Background: the hydraulic tank of a tracked carrier is open at the top, and its suction strainer is lifted out there. Design the closure, which also carries three fittings. The datum is the tank's centre, x across and y lengthwise, in mm.

Requirements:
- Tank rim: 334 × 624 outside, 278 × 554 inside, with a 3 mm rubber gasket. Twelve M6 threads: at x = ±156 with y = 0, ±150.5 and ±301, and at x = 0 with y = ±301.
- Return filter at (-31, -230): its 60 mm bowl hangs into the tank; four M6 screws on a 64 mm square.
- Filler breather at (-10, 190): thread G3/4.
- Solenoid valve: two M6 screws at (122, 190) and (122, 250), and a 10 mm pipe down into the oil at (122, 220).
- Oil-tight on rough ground; 100 a year.

Since the strainer leaves by the top, the whole opening has to be uncovered, and the lid is one flat plate with the rim's outline. It is laser-cut from S235, tapped and painted. There is nothing to fold or weld, so it stays flat on its gasket.

The fittings decide the thickness. Their screws go into the lid itself, because loose nuts inside could drop into the oil. These six M6 threads open into the tank, so their screws are set in threadlocker of a sealing grade; dry, they would let oil seep out. At 6 mm an M6 thread has six turns and the breather's G3/4 a little over three, enough for a cap that carries no load. The same 6 mm bridges the 150 mm or so between rim screws.

The filter's bowl gets a 62 mm hole and the valve's pipe one of 11 mm, 1 mm over its size. Each is covered by its fitting's own base. The rim holes are 6.6 mm.

The model, in FreeCAD:

```python
"""Tank lid."""

import FreeCAD as App
import Part
from FreeCAD import Vector

SIDES = (-1, 1)  # left, right
PORT = {"G1/4": (13.2, 1.337, 10), "G1/2": (21, 1.814, 12), "G3/4": (26.4, 1.814, 12), "G1": (33.2, 2.309, 14), "G1 1/2": (47.8, 2.309, 16)}  # ISO 228: diameter, pitch, stud length
TANK = dict(w=290, l=580, h=281, t=3, r=4, end=10, rim=22, rim_t=8, lid_t=6, bolt=6, across=3, along=5, foot=(40, 10, 670), feet=95)
FILTER_AT, FILTER_BOLT, FILTER_HOLE = (-31, -230), 32, 62  # on the tank's lid
BREATHER_AT, SELECTOR_AT, SELECTOR_BOLTS = (-10, 190), (140, 220), [(-18, -30), (-18, 30)]
SELECTOR_DRAIN, DROP_PIPE = (-18, 0), (10, 130)  # the selector's tank port, whose pipe ends under the oil
CLEAR = {3: 3.2, 5: 5.5, 6: 6.6, 8: 9, 10: 11, 12: 13.5, 14: 15.5, 24: 25}


def block(x, y, z, radius):
    """A block between the limits x, y and z, with upright edges of that radius."""
    box = Part.makeBox(x[1] - x[0], y[1] - y[0], z[1] - z[0], Vector(x[0], y[0], z[0]))
    upright = [e for e in box.Edges if abs(e.CenterOfMass.z - (z[0] + z[1]) / 2) < 1e-6]
    return box.makeFillet(radius, upright)


def rods(d, spots, length):
    return [Part.makeCylinder(d / 2, length, Vector(*spot)) for spot in spots]


def level(spots, z):
    return [(x, y, z) for x, y in spots]


def shifted(spots, dx, dy):
    return [(x + dx, y + dy, *rest) for x, y, *rest in spots]


def across(size):
    return -size / 2, size / 2


def lid_bolts(v):
    x, y = v["w"] / 2 + v["rim"] / 2, v["l"] / 2 + v["rim"] / 2
    sides = [(s * x, y * (2 * k / (v["along"] - 1) - 1)) for s in SIDES for k in range(v["along"])]
    return sides + [(x * (2 * k / (v["across"] - 1) - 1), s * y) for s in SIDES for k in range(1, v["across"] - 1)]


def make_flange(v, t, hole):
    """The plan that rim, gasket and lid share."""
    flange = block(across(v["w"] + 2 * v["rim"]), across(v["l"] + 2 * v["rim"]), (0, t), 8)
    return flange.cut(rods(hole, level(lid_bolts(v), 0), t))


FILTER_BOLTS = shifted([(s * FILTER_BOLT, t * FILTER_BOLT) for s in SIDES for t in SIDES], *FILTER_AT)
TANK_LID_THREADS = [(*at, 6) for at in FILTER_BOLTS + shifted(SELECTOR_BOLTS, *SELECTOR_AT)] + [(*BREATHER_AT, PORT["G3/4"][0])]
TANK_LID_HOLES = [(*FILTER_AT, FILTER_HOLE), *shifted([(*SELECTOR_DRAIN, DROP_PIPE[0] + 1)], *SELECTOR_AT)]
v = TANK

openings = TANK_LID_THREADS + TANK_LID_HOLES
lid = make_flange(v, v["lid_t"], CLEAR[v["bolt"]])
for x, y, d in openings:
    lid = lid.cut(rods(d, [(x, y, 0)], v["lid_t"]))

result = lid
Part.show(result)
```
